A freeze dryer's vacuum port is a turned stainless tube with a neck 28 mm across, which passes through a 30 mm hole in a painted side panel only 1.2 mm thick; this part holds it to the panel's outer face. Three M4 nuts sit in the panel on a radius of 26 mm, 120° apart with one at the top, and the port's end, 40 mm across, stands 30 mm out in front of them. A tug at the pump's hose reaches about 40 N before the machine rolls away, the surface is wiped with water and detergent, and we need 300 a year.

The panel is too thin to take a tug at one spot, so the port gets a broad round plate that spreads it: 80 mm across and 3 mm thick. The tug makes 40 N x 30 mm = 1.2 N m. Levered over the plate's edge, that is about 20 N on a screw.

A flat disc of 304 steel is laser cut in one go. Turning the port and its flange from one bar would mean cutting 80 mm stock down to a 28 mm neck.

The centre hole is 28.3 mm, so the neck slides in and can be welded, both being stainless. The three holes are 4.5 mm. At a radius of 26 mm the screw heads lie just outside the port's 40 mm end, so a key reaches them straight from the front.

The model, in build123d:

```python
"""Port flange."""

from build123d import *

CLEAR = {3: 3.4, 4: 4.5, 5: 5.5, 6: 6.6, 10: 11}
STUB_PLAY = 0.3
PORT_FLANGE = 80
PORT_NECK = 28
PORT_BOLT_R = 26
ROSE_T = 3
ON = (Align.CENTER, Align.CENTER, Align.MIN)
PORT_BOLTS = [Rot(0, 0, 90 + 120 * i) * Pos(PORT_BOLT_R, 0) for i in range(3)]

with BuildPart() as flange:
    Cylinder(PORT_FLANGE / 2, ROSE_T, align=ON)
    Hole((PORT_NECK + STUB_PLAY) / 2)
    with Locations(*PORT_BOLTS):
        Hole(CLEAR[4] / 2)

result = flange.part
```
